At the left end of a robot's scrubbing deck a removable plate carries the free ends of two rollers. Cleaners take it off by hand to change them. Measure from the front roller's axis: x rearward, z up, mm.

The second axis is at x 74. Each roller end runs in a ball bearing, 22 outside and 6 wide, behind a cap with M3 screws at ±12 and 9 above the axis. Bearing load is about 45 N. The deck's housing offers M4 threads at (-23,40) and (21,42), and 4 mm dowels at (-37,24) and (141,-5.5).

A rubber skirt hangs outside from five M4 screws at z -17, x -28, 20, 48, 96 and 138. The litter drawer slides out over the plate through x 49 to 143.4, z 0 to 68; its floor arches over the rear axis at 40.5 mm radius, centred 1 mm below it. The plate should help carry the drawer. The floor can come up to z -28. Water, detergent and grit are constant. We build 3,000 decks a year.

The plate has to hold two bearings in line and come off without tools. I choose 6 mm aluminium 5052, which stands mild detergent uncoated. The bearings are 6 mm wide, so they sit flush and the caps close straight on the face. The outline is laser cut and tumbled, and the two seats are reamed to 21.99 mm for a light press.

Two dowels give the position, in 4.1 mm holes so that the plate slides off easily. Two M4 thumb screws through 4.5 mm holes only hold it on.

The drawer decides the outline. Ahead of it the plate rises to z = 68. Behind that the edge drops to z = -0.3 and becomes the drawer's left rail. Round the rear bearing this would leave no metal above the axis, so the plate rises again in an arch of 39.2 mm radius, just under the drawer's own arched floor.

The lower edge at z = -24 stays 4 mm off the floor at its highest. Caps and skirt screw into threads in the plate.

CAD program (OpenSCAD, mm):

```openscad
// Idler plate. Drawn as (x, z), with the front roller's axis at (-220, 46). Behind the thumb screws its edge is the bin's left rail.

$fn = 96;

SIDES = [-1, 1];  // left, right
CLEAR_M4 = 4.5;  // clearance hole
DOWEL_FREE = 4.1;
ROLLER_XS = [-220, -146];
ROLLER_Z = 46;
END_T = 6;
END_X = [-262, -73];
END_FOOT = 22;
STUDS = [for (x = [-248, -200, -172, -124, -82]) [x, 29]];
BEARING_SEAT = 21.99;
CAP_SCREWS = [for (s = SIDES) [s * 12, 9]];
END_SCREWS = [[-243, 86], [-199, 88]];
END_DOWELS = [[-257, 70], [-79, 40.5]];
BIN_X = [-171, -76.6];
BIN_Z = [ROLLER_Z, 114];
BIN_ARCH = 39.5;

rail = BIN_Z[0] - 0.3;
outline = [
    [END_X[0], END_FOOT, 2],
    [END_X[1], END_FOOT, 2],
    [END_X[1], rail, 1],
    [BIN_X[0] - 1, rail, 0],
    [BIN_X[0] - 1, BIN_Z[1], 3],
    [-188, BIN_Z[1], 6],
    [-205, 94, 6],
    [END_X[0], 94, 12]
];

function xy(p) = [p[0], p[1]];

// The arc of radius r that rounds corner p between its neighbours a and b.
function arc(a, p, b, r, steps = 24) =
    let (
        u = p - a,
        v = b - p,
        heading = atan2(u[1], u[0]),
        turn = atan2(cross(u, v), u * v),
        side = sign(turn) * r,
        start = p - r * tan(abs(turn) / 2) * [cos(heading), sin(heading)],
        centre = start + side * [-sin(heading), cos(heading)]
    )
    r == 0 ? [p] : [
        for (i = [0 : steps])
            let (h = heading + turn * i / steps)
            centre + side * [sin(h), -cos(h)]
    ];

// A polygon with corners (u, v, radius).
module rounded(corners) {
    n = len(corners);
    polygon([
        for (k = [0 : n - 1])
            each arc(xy(corners[(k + n - 1) % n]), xy(corners[k]), xy(corners[(k + 1) % n]), corners[k][2])
    ]);
}

module holes(spots, d) {
    for (p = spots)
        translate(p) circle(d = d);
}

module bin_arch() {
    intersection() {
        translate([ROLLER_XS[1], ROLLER_Z]) circle(d = 2 * BIN_ARCH - 0.6, $fn = 240);
        translate([END_X[0], rail - 5]) square([END_X[1] - END_X[0], 120 - (rail - 5)]);
    }
}

linear_extrude(END_T)
    difference() {
        union() {
            rounded(outline);
            bin_arch();
        }
        for (x = ROLLER_XS)
            translate([x, ROLLER_Z]) {
                circle(d = BEARING_SEAT);
                holes(CAP_SCREWS, 3);
            }
        holes(END_SCREWS, CLEAR_M4);
        holes(END_DOWELS, DOWEL_FREE);
        holes(STUDS, 4);
    }
```
